A small toy robot drives on two wheels and has free rollers near the corners of its base. Please design that roller, one design for all corners.

It turns on a fixed steel pin, 2 mm across. The housing's walls stand 10.6 mm apart along the pin and leave a round space 19.2 mm across. The rear pins are 9 mm above the floor, and those rollers must touch it.

When the robot turns on the spot the rear rollers are dragged sideways over the floor, and they should resist as little as possible. A child leaning on the toy can put 50 N on one roller. Indoor floors, some dust, no greasing by the user. We need 200,000 a year.

Sideways dragging decides the material: acetal slides easily on floors, and it runs dry on a steel pin. The pin's height fixes the diameter at 18 mm, which leaves 0.6 mm all round in the housing.

The roller is injection-moulded as a rim, a web and a hub, each about 1.4 to 1.8 mm thick, since a solid 18 mm disc would sink and cool slowly. The core hollows it from one end, and the web closes the other.

The hub is 10 mm long, which leaves 0.6 mm of end play. It stands 0.4 mm proud of the rim at both ends, so only its small faces rub on the walls. The bore is 2.12 mm in the middle and widens slightly to each end, where two core pins draw out. 50 N on 2.12 x 10 mm is 2.4 MPa. The closed end's edge is rounded by 1.5 mm, and the open end's by 1 mm, which leaves 0.6 mm of the rim's end flat. The tread is widest toward the open end, by 0.07 mm in radius. The robot turns both ways, so each rear roller is dragged with this edge in front in half of the turns, and a square one would catch on rugs and the joints of tiles. Its round lies in the core's half of the mould, so the mould parts where the round meets the tread.

The part in build123d (millimetres):

```python
"""Roller."""

import math
from build123d import *

PIN_DRAFT = 0.6
ROLLER_D = 18
ROLLER_W = 10
PIN_BORE = 2.12
TOP = Plane.XY


def tan(degrees):
    return math.tan(math.radians(degrees))


def outline(corners, grow=0.0):
    """A face from corners (u, v) or (u, v, radius), grown all round."""
    with BuildSketch() as sketch:
        Polygon(*[c[:2] for c in corners], align=None)
        for corner in (c for c in corners if len(c) > 2):
            fillet(sketch.vertices().sort_by_distance(corner[:2])[0], corner[2])
        if grow:
            offset(amount=grow, kind=Kind.INTERSECTION)
    return sketch.face()


def turned(plane, profile, at=(0, 0)):
    """The profile's corners (radius, height[, fillet]) revolved about the plane's normal through at."""
    section = Plane.XZ * (profile if isinstance(profile, Face) else outline(profile))
    return (plane.location * Pos(*at)) * Solid.revolve(section, 360, Axis.Z)


def pin_bore(start, end):
    """A running bore for a steel pin: narrowest in its middle, where the two core pins meet."""
    r, flare = PIN_BORE / 2, (end - start) / 2 * tan(PIN_DRAFT)
    return turned(TOP, [(0, start), (r + flare, start), (r, (start + end) / 2), (r + flare, end), (0, end)])


r, rim = ROLLER_D / 2, 1.6
with BuildPart() as roller:
    add(turned(TOP, [(0, 0), (2.5, 0), (2.65, ROLLER_W - rim - 0.4), (r - rim - 0.15, ROLLER_W - rim - 0.4), (r - rim, 0.4), (r, 0.4, 1),
                     (r - 0.1, ROLLER_W - 0.4, 1.5), (2.6, ROLLER_W - 0.4), (2.5, ROLLER_W), (0, ROLLER_W)]))
    add(pin_bore(0, ROLLER_W), mode=Mode.SUBTRACT)

result = roller.part
```
